- Spans the top of an underwater vehicle's hull and holds its pull-out stop key, whose magnet works a switch inside the hull.
- Datum: the hull axis, at the part's mid-length; x aft, y to starboard, z up.
- Hull: clear tube, 105 mm radius.
- Two rails, 20 mm wide, run fore and aft at 30° either side of the top. Their outer faces are 137 mm from the axis and take M5 screws anywhere along x.
- Key: 19 mm wide, 8 mm high, centred at y = 28, z = 112. It is pulled out toward the bow, and its tip stops at x = 19.
- The key's magnet ends up at x = 8, facing up. A steel pin, 6 mm across and 12 mm long, must sit just above it to hold the key in.
- Load: only a gloved pull on the key; nobody lifts by this part.
- Under water, with grit about. Two a year.

The key has to lie close to the hull, yet the rails stand well above it. An arch therefore joins the rails, and a block hangs under it on the key's side. Two a year of such a shape is work for a printer, in solid PETG.

The arch is 60 mm long and rises to z = 150. Four M5 screws, 36 mm apart on each rail, clamp 7 mm of plastic. The block reaches down to z = 105, which leaves 1 mm to the hull at its nearest corner.

The key's slot is 19.8 × 8.8 mm, so grit doesn't jam it, and 49 mm deep, with a closed end that places the magnet. A 6.4 mm hole above takes the steel pin, which the magnet grips: no spring or catch is needed. The pin is 0.4 mm loose there and the hole is open to the slot, so it is potted in epoxy, with its foot level with the slot's roof. Otherwise it would drop when the key is pulled, and keep the key from going back in.

It is printed on its aft face. The slot then opens upward and needs no support inside, and the layers follow the arch.

CAD program (CadQuery, mm):

```python
"""Bridge."""

import math
import cadquery as cq

PORT, STARBOARD = -1, 1
SIDES = (PORT, STARBOARD)
CLEAR = {3: 3.4, 4: 4.5, 5: 5.5}
HEAD_ROOM = {3: 6.5, 4: 8.5, 5: 10.5}
SEAT_R = 117  # from the hull's axis to the rails' inner faces
RAIL = 20
RAIL_R = SEAT_R + RAIL
GRIP = 7  # what every bracket has under its screw heads
TOP_RAIL = 30
BRIDGE_X, BRIDGE_L, BRIDGE_SCREWS = 125, 60, 36
BRIDGE_TIP, BRIDGE_CROWN, BRIDGE_BELLY, BRIDGE_NOTCH = (84, 125), 150, 120, 9
KEY_AT, KEY, KEY_IN, KEY_PLAY = (28, 112), (69, 19, 8), 49, 0.8
KEEPER = (6, 12)
REED_OFFSET = 13  # the reed lies this far ahead of the magnet, where the field runs along it
POST_AT = (120, KEY_AT[0])


def radial(angle, r):
    """At radius r from the x axis, looking outward."""
    a = math.radians(angle)
    out = cq.Vector(0, math.sin(a), math.cos(a))
    return cq.Plane(origin=out * r, xDir=(1, 0, 0), normal=out)


def screw_seats(plane, points, d, grip, room=40):
    """A clearance hole under a head that bears here, and room above for the head and its key."""
    holes = cq.Workplane(plane).pushPoints(points).circle(CLEAR[d] / 2).extrude(-(grip + 1))
    heads = cq.Workplane(plane).pushPoints(points).circle(HEAD_ROOM[d] / 2).extrude(room)
    return holes.union(heads)


def pad_ends(pad, width):
    return [((p := pad.toWorldCoords((0, side * width / 2))).y, p.z) for side in SIDES]


KEY_X = KEY_IN - BRIDGE_L / 2  # where the key's tip stops
MAGNET_X = POST_AT[0] + REED_OFFSET - BRIDGE_X
KEEPER_Z = KEY_AT[1] + KEY[2] / 2


def make_bridge():
    """Arches over the top rails; the stop key slides into the block under it."""
    outer, inner = pad_ends(radial(-TOP_RAIL, RAIL_R), RAIL + 6)
    tip = (-BRIDGE_TIP[0], BRIDGE_TIP[1])
    bridge = (
        cq.Workplane("YZ")
        .moveTo(*inner)
        .lineTo(*outer)
        .lineTo(*tip)
        .threePointArc((0, BRIDGE_CROWN), BRIDGE_TIP)
        .lineTo(-outer[0], outer[1])
        .lineTo(-inner[0], inner[1])
        .threePointArc((0, BRIDGE_BELLY), inner)
        .close()
        .extrude(BRIDGE_L / 2, both=True)
        .edges("%CIRCLE and >Z")
        .fillet(5)
    )
    notches = (
        cq.Workplane("XY")
        .rarray(2 * BRIDGE_NOTCH, 2 * BRIDGE_TIP[0], 2, 2)
        .circle((BRIDGE_NOTCH - 1) / 2)
        .extrude(BRIDGE_CROWN)
    )
    block = (
        cq.Workplane("XY", origin=(0, KEY_AT[0], KEY_AT[1] - KEY[2] / 2 - 3))
        .box(BRIDGE_L, KEY[1] + 8, 30, centered=(True, True, False))
    )
    key_slot = (
        cq.Workplane("XY", origin=(KEY_X - BRIDGE_L / 2, KEY_AT[0], KEY_AT[1] - KEY_PLAY / 2 + 0.1))
        .box(BRIDGE_L, KEY[1] + KEY_PLAY, KEY[2] + KEY_PLAY)
    )
    keeper_hole = (
        cq.Workplane("XY", origin=(MAGNET_X, KEY_AT[0], KEEPER_Z))
        .circle(KEEPER[0] / 2 + 0.2)
        .extrude(BRIDGE_CROWN)
    )
    bridge = bridge.cut(notches).union(block).cut(key_slot).cut(keeper_hole)
    screws = [(-BRIDGE_SCREWS / 2, 0), (BRIDGE_SCREWS / 2, 0)]
    for side in SIDES:
        bridge = bridge.cut(screw_seats(radial(side * TOP_RAIL, RAIL_R + GRIP), screws, 5, GRIP))
    return bridge


result = make_bridge()
```
